- One half of a clamp that stands in a robot hand's wrist opening and takes a 50 N pull on the harness, straight out of the hand.
- Datum: centre of the wrist face, z toward the fingers. The clamp's halves part at x = 0; this half lies toward -x.
- Opening: an oval through an 8 mm plate behind the wrist face, reaching x = ±28.2 and y = ±23.2, its crowns of radius 34.2.
- Harness: five stacked ribbons of twelve 1.2 mm wires at 1.27 mm pitch, centred on y = 8.5, their width along y, and five 3 mm tubes in a row along y at 3.2 mm pitch, centred on y = -8.5. Both are to be squeezed by a tenth.
- The other half is 10 mm thick, with 2.5 mm holes at y = ±18.8, z = -5 for 2.2 x 16 mm tapping screws.
- Two resin lugs, flush with the wrist face, 7 mm wide along x and 8 mm deep, have 1.8 mm pilot holes through them at x = -10, y = ±15.5.
- Ten needed yearly.

Nylon powder printing suits ten odd-shaped blocks a year, and PA12 takes tapping screws well. The outline is the opening's oval less 0.3 mm, so the opening itself locates the clamp. The jaw is 14 mm thick from the parting, which leaves 2.75 mm of material outside the lug screws' holes.

It is 10 mm long through the wrist. Half of each slot lies in this jaw. The ribbons get 15.6 x 2.7 mm and the tubes 16 x 1.35 mm, so that the closed slots are nine tenths of the harness's height. Edges at both ends are chamfered by 0.4 mm to spare the insulation.

The other half's screws reach 6 mm past the parting, so their 1.7 mm pilots are 7 mm deep. Two 2.5 mm through holes take screws of the same size into the lugs. The pull acts 10 mm beside them, and the jaw pries about the lugs' outer edge, 3.5 mm beyond them. So each screw carries not 25 N but 50 x 13.5 / 3.5 / 2 = 96 N. It stands 6 mm deep in its lug, about 4.2 mm of that with full thread, which puts 96 / (π x 2.2 x 4.2) = 3.3 MPa of shear on the resin; that holds with ample reserve.

CAD program (CadQuery, mm):

```python
"""Harness clamp fixed jaw. Takes a pull on the harness into the wrist's two lugs, so that none reaches the digits' roots."""

import math
import cadquery as cq

SIDES = (1, -1)
ROOT_PILOT = 1.7
TUBE_D = 3  # PU tube 3 x 2
COLLAR = (31, -26, 26, 22, 37, 22, 37)
WALL = 1.8
LUG_HOLE = 2.5
PLATE_LIP = 1
WIRE_D, WIRE_PITCH, WIRES = 1.2, 1.27, 12  # rainbow ribbon, twelve ways to a digit
TUBE_PITCH, GRIP = 3.2, 0.9  # the clamp squeezes ribbons and tubes to nine tenths of their height
RIBBON_Y, TUBE_Y = 8.5, -8.5  # where the stacked ribbons and the row of tubes pass it
JAW_W = 10
FIXED_JAW_T = 14
JAW_PLAY = 0.3
JAW_EDGE = 0.4
JAW_SCREWS_Y = 18.8
JAW_PILOT_L = 7
ANCHORS = [(-10, side * 15.5) for side in SIDES]
DIGITS = ("thumb", "index", "middle", "ring", "little")
RIBBON_SLOT = (WIRES * WIRE_PITCH + 0.4, len(DIGITS) * WIRE_D * GRIP)


def crown(x):
    """Height of the eye's crowned back at x; the palm side is its mirror image."""
    radius = COLLAR[4] - WALL - PLATE_LIP - JAW_PLAY
    return COLLAR[2] - COLLAR[4] + math.sqrt(radius**2 - x**2)


def slot(width, length, y):
    """A round-cornered slot through the jaw, centred on the parting."""
    return (
        cq.Workplane("XY")
        .box(width, length, JAW_W, centered=(True, True, False))
        .edges("|Z")
        .fillet(WIRE_D / 2)
        .translate((0, y, -JAW_W))
    )


def jaw(thickness):
    """A strip of the wrist's eye, from the parting toward +X, with half of the ribbons' slot and half of the tubes'."""
    middle = thickness / 2
    return (
        cq.Workplane("XY")
        .moveTo(0, -crown(0))
        .threePointArc((middle, -crown(middle)), (thickness, -crown(thickness)))
        .lineTo(thickness, crown(thickness))
        .threePointArc((middle, crown(middle)), (0, crown(0)))
        .close()
        .extrude(-JAW_W)
        .cut(slot(RIBBON_SLOT[1], RIBBON_SLOT[0], RIBBON_Y))
        .cut(slot(TUBE_D * GRIP, len(DIGITS) * TUBE_PITCH, TUBE_Y))
        .faces("|Z")
        .edges()
        .chamfer(JAW_EDGE)
    )


JAW_SCREWS = [(side * JAW_SCREWS_Y, 0) for side in SIDES]  # on the parting, Z toward the loose jaw

fixed = (
    jaw(FIXED_JAW_T)
    .mirror("YZ")
    .copyWorkplane(cq.Workplane("YZ", origin=(0, 0, -JAW_W / 2)))
    .pushPoints(JAW_SCREWS)
    .cskHole(ROOT_PILOT, ROOT_PILOT + 2 * JAW_EDGE, 90, depth=JAW_PILOT_L)
    .copyWorkplane(cq.Workplane("XY"))
    .pushPoints(ANCHORS)
    .hole(LUG_HOLE)
)

result = fixed
```
